An electrician takes this part off to wire a wall-mounted 400 V outlet and puts it back to keep splashes out; 100,000 are needed a year. Measured up from the outlet's lower end and out from the wall, it closes a box 75 mm wide that narrows from 88 up to 56 mm wide at 158 up, whose 3 mm walls have their joint line falling from 82 out at 69 up to 37.5 out at 86 up, then at 12° to the cable end, where a round rear wall of 23 mm radius stands centred 17 out. Below 67 up the box has its own roof, which falls at 24° from 87 out at 57 up; the cover laps this roof and seals across it. It lands on two 8 mm posts, 36 out, 100.5 up and 36 either side of the middle, each taking a 3.5 mm screw, must squeeze a 3.2 mm high sponge frame on the wall edge by 25 to 35%, and has to clear live terminals that reach 67 out at 75 up, within 12 mm of the middle.

Live parts sit behind this cover, so it is an insulating moulding in flame-retardant PC-ABS, drawn straight off with no slides. The terminals stand highest near the middle. Only a central hood about 32 mm wide rises over them, and the shoulders beside it fall away more steeply. General walls are 2.2 mm.

The sponge sits in a groove that follows the joint line, and the box wall enters it as a tongue. The tongue leaves 2.3 mm for the 3.2 mm frame, a squeeze of 28%. That figure doesn't depend on the screwdriver, because the two ears land on the posts first. Each ear has 3.5 mm of material under the screw head.

Outside the groove a skirt laps the walls with 0.8 mm of room and reaches about 4.7 mm past the joint toward the wall along the sides, so splashes don't strike the sponge directly. The ears open outward, and a half-round barrel covers the cable end.

CAD program (build123d, mm):

```python
"""Cover, drawn with the wall as its floor: x runs up from the outlet's lower end to the cable end, z out from the wall."""

from functools import cache
from math import cos, radians, sin, tan
from build123d import *

DRAFT = 0.6
PLAY = 0.2
CLEAR_D = 3.9
PLATE_H = 8.5
BOX_W, TAPER_X, SIDE_R, REAR_X, REAR_W, REAR_R, BOX_WALL = 75, 88, 200, 158, 56, 4.5, 3
SEAT_AT, SEAT_TILT = (39.5, 0, 48.5), 24
THROAT_X = 67
ROOF_X, JOINT_KNEE, JOINT_SLOPE, KNEE_R = 69, (86, 37.5), 12, 8  # top edge of the walls
EAR_X, EAR_Y, POST_R, POST_TOP = 100.5, 36, 4, 36
ARCH_Z, ARCH_R = 17, 23  # rear wall
COVER_X, COVER_WALL, BAND = 59, 2.2, 3
SKIRT_FRONT_Z, SKIRT_STEP, SKIRT_KNEE, SKIRT_R = 77, (69, 72), (82.5, 33.5), 12
SHOULDER_AT, SHOULDER_SLOPE = (69, 81.5), 34.5
HOOD_AT, HOOD_SLOPE, HOOD_W, HOOD_END = (62, 86), 18.5, 32, 155.5
EAR_R, EAR_BORE, EAR_TOP, EAR_FLOOR = 6.3, 9, 44, 39.5
NOTCH_X, NOTCH_L, NOTCH_Y = 97.5, 17, 30.5
SKIRT_GAP, GROOVE_IN, LIP_IN, GROOVE_X = 0.8, 3.5, 3.9, 63.2  # the seal's groove, from the walls' outside, and its front
GROOVE_TOP = 1
GROOVE_MOUTH = -2.2
FLANGE_L = 85
FLANGE_R = 7
SEAT = Plane(SEAT_AT, x_dir=(0, -1, 0), z_dir=(-cos(radians(SEAT_TILT)), 0, sin(radians(SEAT_TILT))))
EARS = [(EAR_X, side * EAR_Y) for side in (-1, 1)]
FAR = 170


def fall(start, slope, x=FAR):
    """The point at x on a line that falls from start toward the cable end."""
    return x, start[1] - (x - start[0]) * tan(radians(slope))


def across(points, plane=Plane.XZ, half=60, knee=None, grow=0):
    """A side profile run across the product; knee: (corner, radius)."""
    with BuildPart() as prism:
        with BuildSketch(plane) as profile:
            with BuildLine():
                Polyline(*points, close=True)
            make_face()
            if knee:
                fillet(profile.vertices().sort_by_distance(knee[0])[0], knee[1])
            if grow:
                offset(amount=grow)
        extrude(amount=half, both=True)
    return prism.part


def post(radius, start, end, draft=DRAFT):
    """A round post or core pin along z that narrows from start to end."""
    tip = radius - abs(end - start) * tan(radians(draft))
    return Solid.make_cone(radius, tip, abs(end - start), Plane((0, 0, start), x_dir=(1, 0, 0), z_dir=(0, 0, end - start)))


def pad(width, length, start, end, at=(0, 0), radius=0, draft=DRAFT):
    """A rib, block or pocket along z that narrows from start to end."""
    with BuildPart() as block:
        with BuildSketch(Plane((*at, start), x_dir=(1, 0, 0), z_dir=(0, 0, end - start))):
            RectangleRounded(width, length, radius) if radius else Rectangle(width, length)
        extrude(amount=abs(end - start), taper=draft)
    return block.part


@cache
def plan(grow, start=0, draft=DRAFT, front=0):
    """The box seen from above, narrowing toward the cable end."""
    half = [(front, BOX_W / 2 + grow), (TAPER_X, BOX_W / 2 + grow), (REAR_X + grow, REAR_W / 2 + grow)]
    with BuildPart() as prism:
        with BuildSketch(Plane.XY.offset(start)) as outline:
            Polygon(*[(x, -y) for x, y in half], *half[::-1], align=None)
            fillet(outline.vertices().group_by(Axis.X)[1], SIDE_R + grow)
            fillet(outline.vertices().group_by(Axis.X)[-1], REAR_R + grow)
        extrude(amount=95, taper=draft)
    return prism.part


@cache
def box_form(grow=0, lift=0, edge=0, roof=0):
    """The outside of the base's walls and roof, up to the stepped joint; grow, lift and roof offset walls, joint and roof."""
    peak = SEAT.from_local_coords((0, FLANGE_L / 2 + 1))
    ridge = [fall((peak.X, peak.Z), SEAT_TILT, x) for x in (-10, ROOF_X)]
    with BuildPart() as form:
        add(plan(grow))
        add(across([(-10, -5), *ridge, JOINT_KNEE, fall(JOINT_KNEE, JOINT_SLOPE), (FAR, -5)], knee=(JOINT_KNEE, KNEE_R), grow=lift), mode=Mode.INTERSECT)
        if edge:
            tops = [e for f in form.faces() if f.normal_at().Z > 0.2 for e in f.edges()]
            fillet([e for e in tops if tops.count(e) == 1 and e.center().X > 5], edge)
        with BuildSketch(SEAT), Locations((0, FLANGE_L / 2 + roof)):
            RectangleRounded(BOX_W + 2 * grow + 0.4, FAR, FLANGE_R + grow - min(roof, 0), align=(Align.CENTER, Align.MAX))
            if roof < 0:  # the cover's seal keeps its thickness round the roof's corners
                with Locations((0, -4)):
                    Rectangle(FAR, FAR, align=(Align.CENTER, Align.MAX))
        extrude(amount=-FAR, mode=Mode.INTERSECT)
    return form.part


def arch(grow, start, end):
    """The round top of the rear wall, and the barrel that covers it."""
    return Solid.make_cylinder(ARCH_R + grow, end - start, Plane((start, 0, ARCH_Z), x_dir=(0, 0, -1), z_dir=(1, 0, 0)))


def under_joint(lift, front=GROOVE_X):
    """All inside the cover's skirt, up to lift above the joint line."""
    layer = box_form(SKIRT_GAP, lift, roof=lift) + (arch(lift, REAR_X - 2 * BOX_WALL, FAR) & plan(SKIRT_GAP))
    return split(layer, Plane.YZ.offset(front), mode=Mode.PRIVATE)


def within(inset, front, draft=-DRAFT):
    """All inside a line that follows the joint: across the roof, along the walls and inside the screw posts."""
    return plan(-inset, -1, draft, THROAT_X + front) - [Pos(ear) * post(POST_R - PLAY + inset, -2, 95, -draft) for ear in EARS]


def below_skirt():
    """All that lies under the cover's stepped lower edge."""
    return across([(0, -50), (0, 120), (COVER_X - 2, 120), (COVER_X, SKIRT_FRONT_Z), SKIRT_STEP, SKIRT_KNEE, fall(SKIRT_KNEE, JOINT_SLOPE, 220), (220, -50)],
                  half=90, knee=(SKIRT_KNEE, SKIRT_R))


@cache
def hood_form(inset):
    """Shoulders, hood and cable barrel with the two screw notches: the outside, or the room one wall further in."""
    with BuildPart() as shoulders:
        add(plan(-inset))
        add(across([(SHOULDER_AT[0], -5), SHOULDER_AT, fall(SHOULDER_AT, SHOULDER_SLOPE), (FAR, -5)], grow=-inset), mode=Mode.INTERSECT)
        if not inset:
            fillet(shoulders.faces().sort_by(lambda f: f.normal_at().Z)[-1].edges(), 1.5)
    with BuildPart() as hood:
        add(pad(2 * (HOOD_END + 1 - inset), HOOD_W + 2 - 2 * inset, 0, 95, draft=1))
        add(across([(HOOD_AT[0], -5), HOOD_AT, fall(HOOD_AT, HOOD_SLOPE), (FAR, -5)], grow=-inset), mode=Mode.INTERSECT)
        fillet([e for e in hood.edges() if e.center().Z > 1 and e.center().X > TAPER_X], 2.7 - inset)
    with BuildPart() as form:
        add([shoulders.part, hood.part, arch(PLAY + COVER_WALL - inset, EAR_X, FAR) & plan(PLAY + COVER_WALL - inset)])
        for side in (-1, 1):
            add(pad(NOTCH_L + 2 * inset + 1, 21 + 2 * inset, 80, 20, (NOTCH_X, side * (NOTCH_Y + 10)), 4 + inset), mode=Mode.SUBTRACT)
    return form.part


@cache
def cover_room():
    with BuildPart() as room:
        add([box_form(SKIRT_GAP, roof=PLAY), under_joint(GROOVE_TOP)])
        add(within(GROOVE_IN, 2 * PLAY), mode=Mode.SUBTRACT)  # leaves the groove's inner lip
        add([under_joint(GROOVE_MOUTH), (hood_form(COVER_WALL) + box_form(0, GROOVE_TOP, roof=PLAY)) & within(LIP_IN, -0.3, DRAFT), arch(-BAND, HOOD_END, FAR)])
        with Locations(*EARS):
            add(post(POST_R + PLAY, PLATE_H, POST_TOP))
    return room.part


with BuildPart() as cover:
    add([hood_form(0), box_form(PLAY + COVER_WALL, BAND, 2, PLAY + COVER_WALL)])
    with Locations(*EARS):
        add(post(EAR_R + 0.2, 25, EAR_TOP))
        add([post(EAR_BORE / 2, EAR_TOP, EAR_FLOOR), post(CLEAR_D / 2, EAR_FLOOR, POST_TOP - 1)], mode=Mode.SUBTRACT)
    add(cover_room(), mode=Mode.SUBTRACT)
    add(below_skirt(), mode=Mode.SUBTRACT)

result = cover.part
```
